In a drone's motor, two ball bearings of 10 × 22 × 6 mm sit in one 22 mm bore, and this part keeps their outer rings apart. A sleeve 13 mm across and 14.9 mm long does the same for the inner rings and spins inside it; the balls must not be loaded against each other, and the part goes in from below after the upper bearing. It may have to pass the whole upward thrust of 110 N from the lower outer ring to the upper one, and 6,000 are needed a year.

If the two distances differed, tightening the shaft would press the balls sideways. So this ring is 14.9 mm long, the same as the inner sleeve, and both its ends are faced square. I turn it from aluminium tube: the motor's housing can be aluminium too, and then both grow alike as they warm.

It is 21.9 mm outside, which slides into the bore with 0.1 mm to spare. The 19 mm bore keeps it on the outer rings and leaves 3 mm all round the spinning sleeve. The ring's section is 93 mm², so 110 N presses it with only 1.2 MPa; the wall could be thinner for strength, but 1.45 mm is easy to hold while facing. A 0.3 mm chamfer on the leading edge helps it into the bore.

CAD program (CadQuery, mm):

```python
"""Bearing spacer."""

import cadquery as cq

POD_TOP = 9
BEARING_D = 22
BEARING_W = 6
PILOT_H = 1.4
LOWER_BEARING_Z, UPPER_BEARING_Z = POD_TOP - PILOT_H, 28.5
SPACER_L = UPPER_BEARING_Z - LOWER_BEARING_Z - BEARING_W


def turned(profile):
    """Revolves a profile of (radius, z) about Z."""
    return cq.Workplane("XZ").polyline(profile).close().revolve(360, (0, 0), (0, 1))


SPACER_SIZE = (BEARING_D - 0.1, BEARING_D - 3)


def spacer_profile(d, bore):
    return [(bore / 2, SPACER_L), (d / 2 - 0.3, SPACER_L), (d / 2, SPACER_L - 0.3), (d / 2, 0), (bore / 2, 0)]


def make_bearing_spacer():
    return turned(spacer_profile(*SPACER_SIZE))


result = make_bearing_spacer()
```
